Between a scooter's steel column and the aluminium stem that slides in it, something must guide the stem, let a clamp grip it, and keep the handlebar from twisting. From the column's top end: the column is 28 mm outside and 25.6 mm inside, with a 3 mm slit 28 mm deep in front and two 8 mm holes behind, 7 and 21 mm down; a clamp with a 28 mm bore surrounds it and ends 1.5 mm above it. The stem is 24 mm across with a groove down its back, 6 mm wide, whose floor lies 9.7 mm from the axis, and a 5.5 mm screw head in that groove must be caught 28 mm down so that the stem can't come out; a child's pull on the bar presses the stem sideways with about 600 N at this point, wet or dry, on 60,000 scooters a year.

A thin plastic sleeve fills the gap, and I mould it in nylon 6, which slides well on aluminium. The gap leaves a wall of only 0.7 mm. The load doesn't spread over the full 28 mm, as the pulled stem leans on the sleeve's upper edge, and the groove takes 6 of the stem's 24 mm. If the top 5 mm carry it all, 600 N presses with 600 / (18 x 5) = 6.7 MPa, still well below the 30 MPa or so at which soaked nylon 6 yields.

The bore is 24.2 mm, and a 3 mm slit in line with the column's lets the clamp close it on the stem. A key 5.7 mm wide runs in the groove. Its 0.15 mm a side, at about 11 mm from the axis, lets the bar turn by 0.8 degree each way in the sleeve when the clamp is open. The sleeve itself has 0.1 mm a side in the column's holes, 13 mm from the axis, which adds 0.4 degree and makes 1.2 degrees each way in all. The key's lower end, 28 mm down, catches the screw head.

Two pips, 7.8 mm across and 0.8 mm high, stand in the column's holes and stop the sleeve from turning or riding up; with the stem inside they can't spring out. A 1.5 mm flange sits on the column's end, with a flat for the gate.

The model, in FreeCAD:

```python
"""Bush."""

import FreeCAD as App
import Part
from FreeCAD import Vector

COLUMN_D = 28
SLIT_W = 3
COLUMN_WALL = 1.2
COLUMN_BORE = COLUMN_D - 2 * COLUMN_WALL
BUSH_L, BUSH_FLANGE, BUSH_PLAY, PIP_D, PIP_H, PIPS_DOWN = 28, 1.5, 0.2, 8, 0.8, (7, 21)
BUSH_R = COLUMN_D / 2 - 0.1
STEM_D = 24
GROOVE_W = 6
GROOVE_Y = 9.7
KEY_PLAY = 0.3
GATE_FLAT = 0.7  # keeps a gate's stub off the bore round it


def bush_bore():
    """The bore, less the key that runs in the stem's groove."""
    key_w = GROOVE_W - KEY_PLAY
    key = Part.makeBox(
        key_w, STEM_D, 10 * BUSH_L, Vector(-key_w / 2, GROOVE_Y + KEY_PLAY, -5 * BUSH_L)
    )
    upright = [e for e in key.Edges if abs(e.tangentAt(e.FirstParameter).z) > 0.99]
    key = key.makeFillet(0.5, upright)
    bore = Part.makeCylinder((STEM_D + BUSH_PLAY) / 2, 8 * BUSH_L, Vector(0, 0, -4 * BUSH_L))
    return bore.cut(key)


gate_flat = Part.makeBox(
    COLUMN_D, 2 * COLUMN_D, 2 * COLUMN_D, Vector(BUSH_R - GATE_FLAT, -COLUMN_D, -COLUMN_D)
)
pip_limit = Part.makeCylinder(COLUMN_BORE / 2 + PIP_H, BUSH_L, Vector(0, 0, -BUSH_L))
pips = [
    Part.makeCylinder(
        PIP_D / 2 - 0.1, COLUMN_D, Vector(0, 0, -down), Vector(0, 1, 0)
    ).common(pip_limit)
    for down in PIPS_DOWN
]
slit = Part.makeBox(
    SLIT_W, COLUMN_D, 3 * BUSH_L, Vector(-SLIT_W / 2, -COLUMN_D, -1.5 * BUSH_L)
)

flange = Part.makeCylinder(BUSH_R, BUSH_FLANGE).cut(gate_flat)
sleeve = Part.makeCylinder(COLUMN_BORE / 2, BUSH_L, Vector(0, 0, -BUSH_L))
bush = flange.multiFuse([sleeve] + pips).removeSplitter()
bush = bush.cut(bush_bore()).cut(slit).removeSplitter()

result = bush
Part.show(result)
```
